People carry a 7.3 kg mains heater to the vehicle by a single handle on its sheet-steel roof, which is flat over a width of 104 mm and has two M5 threads beneath it, 125 mm apart along the centre line. The safety standard asks the handle to bear four times the weight, 4 x 7.3 x 9.81 = about 290 N straight up, and a hand up to 95 mm wide must fit under it, while nothing may rise more than 66 mm above the roof. It is used in dry workshops at 0 to 35 °C, and 3,000 are needed a year; moulds are bought outside, so a tool must be simple.

Each foot takes half of the 290 N, 145 N, through one M5 screw. I mould the handle in PA6-GF30: the glass gives the grip its stiffness, and plastic is kinder to the hand than a bare steel strap.

The opening is 103 mm long and leaves 29.5 mm for the fingers. The grip's underside is rounded to an 18 mm radius, because that is where the load presses on them. The whole handle is 148 mm long, 27 wide and 39 high.

A solid grip and solid feet would sink and warp as they cool. Four flutes therefore core the grip from below, leaving ribs along the span under a skin of about 3 mm. A well cores each foot from above, down to a 3 mm floor where the screw's washer sits. Everything opens up or down: the mould parts at the feet, its core rises through the hand's opening to form the flutes, and no slides are needed.

The model, in CadQuery:

```python
"""Carry handle."""

import math
import cadquery as cq

CLEAR = {3: 3.4, 4: 4.5, 5: 5.5}  # ISO 273 medium
CARRY_L = 148
CARRY_W = 27
CARRY_H = 39
CARRY_KNEE, CARRY_TOP_L, CARRY_GAP_L, CARRY_GAP_H = 18, 110, 103, 33
CARRY_WALL, CARRY_FLOOR, CARRY_SCREWS, CARRY_GAP_R, CARRY_EDGE = 3, 3, 125, 4, 1.2
CARRY_CROWN_R, CARRY_BELLY, CARRY_CORNER = 35, 1.2, 1.5
CARRY_KEEL_Z, CARRY_KEEL_R = 29.5, 18  # the grip's underside is rounded for the fingers
CARRY_FLUTES, CARRY_FLUTE, CARRY_FLUTE_PITCH = 4, 3.8, 5.6
DRAFT = 1
ROOT_R = 0.8
PLAY = 0.1
TAPER = math.tan(math.radians(DRAFT))


def hand_gap(grown):
    """Room for the hand, under the carry handle's bellied grip."""
    half, high = CARRY_GAP_L / 2 + grown, CARRY_GAP_H + grown
    foot = half + high * TAPER
    return (
        cq.Workplane("XZ", origin=(0, CARRY_W, 0))
        .moveTo(-half, high)
        .lineTo(-foot, 0)
        .lineTo(foot, 0)
        .lineTo(half, high)
        .threePointArc((0, high - CARRY_BELLY), (-half, high))
        .close()
        .extrude(2 * CARRY_W)
        .edges("|Y")
        .edges(">Z")
        .fillet(CARRY_GAP_R + grown)
    )


def carry_crown(inset):
    """What lies under the grip's crowned top, so far inside the skin."""
    return (
        cq.Workplane("YZ", origin=(-CARRY_L / 2, 0, CARRY_H - CARRY_CROWN_R))
        .circle(CARRY_CROWN_R - inset)
        .extrude(CARRY_L)
    )


leg = (CARRY_L - CARRY_GAP_L) / 2

# sloping ends
slope = (
    cq.Workplane("XZ", origin=(0, CARRY_W, 0))
    .polyline([(CARRY_L / 2, CARRY_KNEE), (CARRY_L / 2, CARRY_H), (CARRY_TOP_L / 2, CARRY_H)])
    .close()
    .extrude(2 * CARRY_W)
)
handle = (
    cq.Workplane("XY")
    .rect(CARRY_L, CARRY_W)
    .extrude(CARRY_H, taper=DRAFT)
    .cut(slope)
    .cut(slope.mirror("YZ"))
    .intersect(carry_crown(PLAY))
    .edges()
    .filter(lambda e: e.Center().z > 1)
    .fillet(CARRY_CORNER)
    .cut(hand_gap(0))
    .edges()
    .filter(
        lambda e: abs(e.Center().y) > CARRY_W / 3
        and abs(e.Center().x) < CARRY_GAP_L / 2 + 1
        and e.Center().z < CARRY_GAP_H + 1
    )
    .fillet(CARRY_EDGE)
)

# keel
keel_top = CARRY_GAP_H + 1
keel_half = math.sqrt(CARRY_KEEL_R**2 - (CARRY_KEEL_Z + CARRY_KEEL_R - keel_top) ** 2)
keel = (
    cq.Workplane("YZ", origin=(-CARRY_GAP_L / 2 - 1, 0, 0))
    .moveTo(-keel_half, keel_top)
    .threePointArc((0, CARRY_KEEL_Z), (keel_half, keel_top))
    .close()
    .extrude(CARRY_GAP_L + 2)
)
handle = handle.union(keel)

# for the screws
well = (
    cq.Workplane("XY", origin=(CARRY_SCREWS / 2, 0, CARRY_H))
    .placeSketch(
        cq.Sketch()
        .rect(leg - 2 * CARRY_WALL, CARRY_W - 2 * CARRY_WALL - 1)
        .vertices()
        .fillet(CARRY_CORNER)
    )
    .extrude(CARRY_FLOOR - CARRY_H, taper=DRAFT / 2)
    .faces("<Z")
    .edges()
    .fillet(ROOT_R)
)
handle = handle.cut(well).cut(well.mirror("YZ"))

# the grip is cored from below
for i in range(CARRY_FLUTES):
    y = (i - (CARRY_FLUTES - 1) / 2) * CARRY_FLUTE_PITCH
    flute = (
        cq.Workplane("XY", origin=(0, y, CARRY_GAP_H - CARRY_GAP_R))
        .placeSketch(
            cq.Sketch().rect(CARRY_GAP_L - 1, CARRY_FLUTE).vertices().fillet(CARRY_CORNER)
        )
        .extrude(CARRY_H - CARRY_GAP_H + CARRY_GAP_R, taper=DRAFT)
        .intersect(carry_crown(CARRY_WALL))
        .edges()
        .filter(lambda e: e.Center().z > CARRY_GAP_H)
        .fillet(ROOT_R)
    )
    handle = handle.cut(flute)

screw_holes = (
    cq.Workplane("XY")
    .rarray(CARRY_SCREWS, 1, 2, 1)
    .circle(CLEAR[5] / 2)
    .extrude(CARRY_FLOOR)
)
result = handle.cut(screw_holes)
```
